An air bag has to make up the changing oil volume in a sealed reservoir, so that the tool works in any attitude.

- Volume: the rod takes 616 mm² x 60 mm = 37 cm³ per stroke; warm oil takes 0.4 l x 0.0007 x 50 K = 14 cm³ more.
- Datum: x = 0 on the rear of a perforated wall, x toward the motor. Angles run clockwise from the top, seen from the motor.
- Room: x = 0 to 38.3, between a fixed tube of radius 9 mm and the case at 38 mm.
- M5 screws cross it at radius 31 mm, at 92, 212 and 332°. A valve, 15 mm wide, stands at radius 23 mm, 170°, up to x = 7.5.
- Air connection: a barb of 24.1 mm, 6 mm long, at radius 23.6 mm, 53.6°. It points forward from x = 28.5; its 11 mm wide body lies behind. A 4 mm crimp ring fits over the neck.
- Mineral oil to 70 °C, 500 strokes a day; 3,000 a year.

Rod and warm oil together need 51 cm³. The bag holds 65 cm³, so it isn't yet flat when both are taken up.

To find that volume it curves round the shaft. Its middle line runs through 168°, from the barb over the top, and leaves the valve and two screws free. The third screw passes through a V-notch whose root, 3.5 mm in radius, clears it by 1 mm. At 28 mm wide, the bag stays 0.4 mm off the case and 0.6 mm off the tube. It is 37 mm long, but steps back to 22 mm in front of the barb.

NBR stands mineral oil. A 1.2 mm wall folds easily, so the oil meets little resistance.

It is moulded in one piece round a loose core, with no seam to leak. The core must leave through the 24 mm neck. I round the bag's end edges to 7 mm, which keeps the neck's stretch to about half, an estimate still to be tested.

The model, in CadQuery:

```python
"""Bladder. Air bag of 65 cm3 in the reservoir, open to the breather. Origin on the tool's axis at its mouth, the brief's x = 28.5.
z points forward, away from the motor, and x toward the barb's middle, so angles count from the brief's 53.6 degrees."""

from math import atan2, cos, degrees, hypot, radians, sin
import cadquery as cq

PUMP_D = 76
ARM_ANGLES = (110, 230, 350)
TIE_R = 31
TIE_ANGLES = [a - 18 for a in ARM_ANGLES]
PAD_Y = 19
NIPPLE_Z = 14
BARB_D = 24
BARB_L = 6
BLADDER_L = 28
BLADDER_W = 28
BLADDER_WALL = 1.2
BLADDER_SWEEP = 168
BLADDER_NOTCH = 7
POUCH_L, POUCH_START, POUCH_EDGE = 9, 42, 7  # so rounded, the core is less than half larger in girth than the neck that is drawn over it
BLADDER_R, NIPPLE_ANGLE = hypot(PAD_Y, NIPPLE_Z), degrees(atan2(PAD_Y, NIPPLE_Z))


def polar(r, angle):
    """x and y at an angle from +x toward +y."""
    return r * cos(radians(angle)), r * sin(radians(angle))


def bladder_body(less):
    """The solid bag with its neck, smaller all round by less. It curves round the shaft, and a tie screw passes in its notch."""
    shoulder, root = BARB_L + less, BLADDER_NOTCH / 2 + less
    bottom, height = less - POUCH_L, POUCH_L + BLADDER_L - 2 * less
    inner, outer = BLADDER_R - BLADDER_W / 2 + less, BLADDER_R + BLADDER_W / 2 - less

    notch_angle = TIE_ANGLES[2] - NIPPLE_ANGLE
    notch = cq.Vector(*polar(TIE_R, notch_angle), bottom)
    depth, flare = polar(BLADDER_W, 30)
    vee = (
        cq.Sketch()
        .polygon([(-2 * root, 0), (depth - 2 * root, -flare), (depth - 2 * root, flare), (-2 * root, 0)])
        .vertices("<X")
        .fillet(root)
    )
    vee_cut = (
        cq.Workplane(cq.Plane(notch, polar(1, notch_angle), (0, 0, 1)))
        .placeSketch(vee)
        .extrude(height)
    )

    bag = (
        cq.Workplane("XY", origin=(0, 0, bottom))
        .moveTo(outer, 0)
        .threePointArc(polar(outer, -BLADDER_SWEEP / 2), polar(outer, -BLADDER_SWEEP))
        .tangentArcPoint(polar(inner, -BLADDER_SWEEP), relative=False)
        .threePointArc(polar(inner, -BLADDER_SWEEP / 2), (inner, 0))
        .tangentArcPoint((outer, 0), relative=False)
        .close()
        .extrude(height)
        .cut(vee_cut)
    )
    # The two corners at the mouth of the notch come next after the two edges of its root
    bag = bag.edges("|Z").sort(lambda e: (e.Center() - notch).Length)[2:4].fillet(POUCH_EDGE + 1 - less)
    bag = bag.faces("|Z").edges().fillet(POUCH_EDGE - less)

    # A step leaves room for the nipple
    step = (
        cq.Sketch()
        .polygon([
            (PUMP_D, shoulder), (-less, shoulder), (-less - 0.5, -POUCH_L), (PUMP_D, -POUCH_L), (PUMP_D, shoulder),
        ])
        .vertices(">>X[1]")
        .fillet(1 + less)
    )
    step_cut = (
        cq.Workplane(cq.Plane((0, 0, 0), polar(1, 90 - POUCH_START), polar(1, -POUCH_START)))
        .placeSketch(step)
        .extrude(PUMP_D)
    )
    neck = (
        cq.Workplane("XY", origin=(BLADDER_R, 0, 0))
        .circle(BARB_D / 2 + BLADDER_WALL - less)
        .extrude(BARB_L + 2)
    )
    return bag.cut(step_cut).union(neck)


# The oil is filled to the brim with the ram out, while the bag stands full. The returning rod presses 37 cm3 out of it, and hot oil 14 more.
result = bladder_body(0).cut(bladder_body(BLADDER_WALL))
```
